On top of our driverless truck stands a rectangular steel tube, 160 x 80 x 4 with the 160 across the truck, that carries the navigation sensor 1.2 m up. It needs a foot that lets the whole post come off for transport.

The truck's top plate has four M10 threads on 210 x 70, centred on the tube, with the 210 across. Keep the foot within 300 x 140, as covers and brackets are close by. The sensor must not wobble, and people will lean on the post: take 300 N fore and aft at the top. One per truck, 150 a year, indoors.

The push gives 300 x 1.2 = 360 N m at the foot, over its short side. Tipping about the front edge, the two far screws are 90 mm away and pull about 360/(2 x 0.09) = 2,000 N each, which is little for M10.

The screws sit 25 mm outside the tube's narrow sides, so a key reaches them past the weld. That overhang bends the plate: 2,000 N x 25 mm over half its 110 mm width and 10 mm of thickness gives about 55 MPa. S235 is enough, and 10 mm also keeps the sensor steady.

The foot is a flat plate of 250 x 110 with 12 mm corner radii, laser-cut complete with its 11 mm screw holes and welded under the tube. Those holes let the post be squared up before tightening. A window of 120 x 50 inside the tube's outline saves 0.46 kg and leaves the weld's seat whole.

The model, in CadQuery:

```python
"""Post foot."""

import cadquery as cq

POST_W = 160
POST_D = 80
POST_FOOT = (250, 110, 10)
POST_BOLTS = (210, 70)

window = (
    cq.Workplane("XY")
    .rect(POST_W - 40, POST_D - 30)
    .extrude(POST_FOOT[2])
    .edges("|Z")
    .fillet(10)
)

foot = (
    cq.Workplane("XY")
    .rect(*POST_FOOT[:2])
    .extrude(POST_FOOT[2])
    .edges("|Z")
    .fillet(12)
    .cut(window)
    .faces(">Z")
    .workplane(origin=(0, 0, 0))
    .rarray(*POST_BOLTS, 2, 2)
    .hole(11)
)

result = foot
```
